A cargo multicopter of 216 kg loaded stands on four legs. Each leg stands under a level plate whose underside is 622 mm above the ground, and carries a foot centred 317 mm farther out. The foot has two side plates, 60 mm apart, held by two M6 bolts that cross the leg 54 and 84 mm above the ground. Each bolt runs in a 10 mm spacer tube that takes its squeeze. Four 5 mm ribs brace its joint with the plate. A hard landing puts 5.2 kN upright on the foot, and drift adds 1,000 N sideways. Forty legs a year.

The upright load bends the leg's top with 5.2 kN × 317 mm = 1,650 N m. I choose 6061 rectangular tube, 60 × 50 mm with a 5 mm wall, leaning 30°. Its modulus is 12.85 cm³, so with thrust the top sees 133 MPa. The sideways load, 622 mm below, raises that to about 170 MPa at a corner.

I weld the leg to its plate and ribs. The stress is inside the 240 MPa of T6, but not inside the roughly 103 MPa left beside a weld. The leg is therefore heat-treated back to T6 after welding, and coated after that.

Both ends are sawn level, parallel to each other, which leaves 670 mm along the axis. The lower end stops 42 mm above the ground and stays open, so the tube vents and drains in the quench. The 60 mm width fits between the foot's side plates. Two 10.3 mm cross holes take the spacers through both walls, so the bolts clamp on the spacers and don't crush the tube.

The model, in build123d:

```python
"""Leg. Rectangular tube along -z, mitred level at both ends.

The origin is the middle of its top, 622 mm above the ground; z follows the tube, 30 degrees off upright.
"""

from math import cos, radians
from build123d import *

ARM_Z = 674
CLAMP_H = 42
LEG_W, LEG_DEPTH, LEG_R = 60, 50, 10
LEG_WALL = 5  # sized for a leg that is heat-treated back to T6 after welding
LEG_LEAN = 30
LEG_TOP_S, LEG_END_Z = 453, 42
LEG_PLATE_T = 10
FOOT_S = 770
FOOT_BOLT_Z = (54, 84)
SPACER_HOLE = 10.3
DECK_Z = ARM_Z - CLAMP_H
LEG_TOP_Z = DECK_Z - LEG_PLATE_T
LEG_L = (LEG_TOP_Z - LEG_END_Z) / cos(radians(LEG_LEAN))
LEG_PLACE = Pos(LEG_TOP_S, 0, LEG_TOP_Z) * Rot(0, -LEG_LEAN, 0)
LEG_HOLES = [(LEG_PLACE.inverse() * Pos(FOOT_S, 0, z)).position for z in FOOT_BOLT_Z]

level = Plane(Rot(0, LEG_LEAN, 0))
with BuildPart() as leg:
    with BuildSketch(Plane.XY.offset(LEG_W)):
        RectangleRounded(LEG_DEPTH, LEG_W, LEG_R)
        RectangleRounded(LEG_DEPTH - 2 * LEG_WALL, LEG_W - 2 * LEG_WALL, LEG_R - LEG_WALL, mode=Mode.SUBTRACT)
    extrude(amount=-LEG_L - 2 * LEG_W)
    split(bisect_by=level, keep=Keep.BOTTOM)
    split(bisect_by=level.offset(LEG_END_Z - LEG_TOP_Z), keep=Keep.TOP)
    with Locations(*LEG_HOLES):
        Cylinder(SPACER_HOLE / 2, 2 * LEG_W, rotation=(90, 0, 0), mode=Mode.SUBTRACT)

result = leg.part
```
